A potentiometer reads the roll angle of a camera gimbal from the rear end of its shaft. Something must hold its case still, in line with the shaft and behind the belt pulley.

Datum: the roll axis, in the plane of the posts' end faces.
- Two posts, 6 mm thick and tapped M3, end at (±47, 0).
- The shaft's end stops 3.5 mm in front of that plane. It has a socket 10 mm deep for the potentiometer's shaft.
- The potentiometer mounts from behind: 11.9 mm pilot, M3 holes at (0, ±15.5), ears 8 mm wide. Its shaft stands 13.9 mm out of its mounting face.
- It weighs 15 g and presses with about 2 N in a landing; its turning friction is slight.
- Dry outdoor use; 300 needed a year.

With 2 N to carry, strength decides nothing here; weight and reach do. I rout the bridge from 1.9 mm phenolic laminate. At that thickness the potentiometer's shaft enters its socket by 13.9 - 1.9 - 3.5 = 8.5 mm of the 10 available, so it grips well and doesn't touch the bottom.

The shape follows the two pairs of screws. It is a narrow bar, 106 mm long and 11 mm wide at its ends, that swells to 42 mm in the middle for the potentiometer's ears. The post holes keep 4.3 mm of laminate to the ends.

A 12 mm centre hole locates the pilot on the bridge with 0.1 mm of play. All the screw holes are 3.4 mm for M3, so the bridge itself can shift 0.2 mm each way on its posts. The potentiometer is therefore screwed to the bridge first and its shaft pushed into the socket, which brings the two into line; only then are the post screws tightened.

The model, in build123d:

```python
"""Sensor bridge."""

from build123d import *

PLATE = 1.9
M3 = 3.4  # clearance hole
POT_PILOT_D = 12
POT_EARS = 15.5
POT_POST_X = 47
CUT = Mode.SUBTRACT


def both_sides(points):
    """A closed outline from its half above the x axis."""
    return points + [(x, -y) for x, y in reversed(points) if y]


def rounded(corners, radius):
    """A polygon with round corners."""
    twice_area = sum(a[0] * b[1] - b[0] * a[1] for a, b in zip(corners, corners[1:] + corners[:1]))
    with BuildSketch() as sketch:
        Polygon(*(corners if twice_area > 0 else corners[::-1]), align=None)
        fillet(sketch.vertices(), radius)
    return sketch.sketch


def holes(spots, d=M3):
    with Locations(*spots):
        Circle(d / 2, mode=CUT)


def pot_seat():
    Circle(POT_PILOT_D / 2, mode=CUT)
    holes(POT_SCREWS)


POT_SCREWS, POT_POSTS = [(0, POT_EARS), (0, -POT_EARS)], [(POT_POST_X, 0), (-POT_POST_X, 0)]

end = POT_POST_X + 6
with BuildPart() as part:
    with BuildSketch():
        add(rounded(both_sides([(end, 5.5), (16, 9), (6, POT_EARS + 5.5), (-6, POT_EARS + 5.5), (-16, 9), (-end, 5.5)]), 4))
        pot_seat()
        holes(POT_POSTS)
    extrude(amount=PLATE)

result = part.part
```
